- Side enclosure of a drone's battery pack. Between them, the walls join a plastic base to the plastic head by which the pack is lifted.
- Datum: centre of the pack's underside, z up, in mm.
- Outside of the pack: 114 × 164, corner radius 11.
- The base's ledge carries the wall at z 3, and its lip stands inside the wall up to z 18. The head overlaps the outside from z 267; the wall must end by z 287.
- 2.9 tapping screws at z 11 enter the base, and at z 276 come through the head into the wall. They stand at y 44 and −24 on the right, −44 and 24 on the left.
- The cells' frame is 111.6 wide and 161.6 long. The width is over its ribs; between them the stack is 100 wide.
- The pack weighs about 7 kg and sees 2.2 g.
- Discharge at 142 A heats the cells; air must reach them.
- The aircraft works outdoors and is rated IP56.
- Two packs per aircraft; 10,000 packs a year.

The screw pattern repeats after a half turn, so two identical halves can close the pack. Each is a U of 114 × 82 mm, and one tool makes all 20,000 a year. The halves meet with a 0.4 mm gap.

The cells' frame leaves 1.2 mm a side, so the sheet is 0.91 mm, with 0.29 mm of play. Strength allows it: 7 kg at 2.2 g is 150 N, or 75 N a wall. Aluminium 5052-H32 takes the 11 mm corner bends without cracking and resists corrosion.

Slots of 5 × 10 mm, in four columns of nine, open about 1,600 mm² in the sides of each wall, into the 6.1 mm gaps beside the cells. The end has no slots: it lies 0.29 mm from the stack, so four more columns there would pass hardly any air and would double the openings for water.

The side slots also let water in, so the pack cannot be a sealed enclosure, and its IP56 rests on the neighbours. As drawn, they do not yet keep that water from the 48 V parts, and the base's lip can hold it 15 mm deep around the cells. Before packs are made, I ask this of their designers:
- Cell stack: pot the cell taps.
- Circuit board: coat both faces, except the contacts. Once the terminal screws are tight, seal the screws, their posts and the stack's header with silicone.
- Base: two 5 mm drain holes through the floor, at x ±46, y 0, between the cell pad and the lip.

At the base the wall has 3.4 mm clearance holes. At the head it has 2.3 mm pilots, since there the screw bites into the wall itself. The flat blank is pierced before bending, then anodised.

The part in CadQuery (millimetres):

```python
"""Battery wall."""

import cadquery as cq

CLEAR = {3: 3.4, 4: 4.5, 5: 5.5, 6: 6.6, 8: 8.2}  # clearance holes
PILOT = {2.9: 2.3, 4.2: 3.3}  # holes for tapping screws
SIDES = (1, -1)
BATTERY_W, BATTERY_L, BATTERY_R, BATTERY_SHEET = 114, 164, 11, 0.91
BATTERY_WALL_Z = (3, 286)
BATTERY_SLOT, BATTERY_SLOT_Z = (5, 10), range(40, 170, 16)
BATTERY_SIDE_SLOTS = (62, 34)  # none in the end, which lies too close to the cells for air
BATTERY_SCREWS = [(s, s * y) for s in SIDES for y in (44, -24)]  # side, y
BATTERY_SCREW_Z = (11, 276)

x, y_end, y_open = BATTERY_W / 2, BATTERY_L / 2, 0.2
inner_r = BATTERY_R - BATTERY_SHEET

wall = (
    cq.Workplane("XY", origin=(0, 0, BATTERY_WALL_Z[0]))
    .moveTo(x, y_open)
    .lineTo(x, y_end - BATTERY_R)
    .tangentArcPoint((-BATTERY_R, BATTERY_R))
    .lineTo(-x + BATTERY_R, y_end)
    .tangentArcPoint((-BATTERY_R, -BATTERY_R))
    .lineTo(-x, y_open)
    .lineTo(-x + BATTERY_SHEET, y_open)
    .lineTo(-x + BATTERY_SHEET, y_end - BATTERY_R)
    .tangentArcPoint((inner_r, inner_r))
    .lineTo(x - BATTERY_R, y_end - BATTERY_SHEET)
    .tangentArcPoint((inner_r, -inner_r))
    .lineTo(x - BATTERY_SHEET, y_open)
    .close()
    .extrude(BATTERY_WALL_Z[1] - BATTERY_WALL_Z[0])
)

slots = (
    cq.Workplane("YZ")
    .pushPoints([(y, z) for y in BATTERY_SIDE_SLOTS for z in BATTERY_SLOT_Z])
    .slot2D(BATTERY_SLOT[1], BATTERY_SLOT[0], 90)
    .extrude(70, both=True)
)
wall = wall.cut(slots)

for s, y in BATTERY_SCREWS:
    if y > 0:
        for z, d in zip(BATTERY_SCREW_Z, (CLEAR[3], PILOT[2.9])):
            wall = wall.cut(cq.Workplane("YZ").moveTo(y, z).circle(d / 2).extrude(s * 70))

result = wall
```
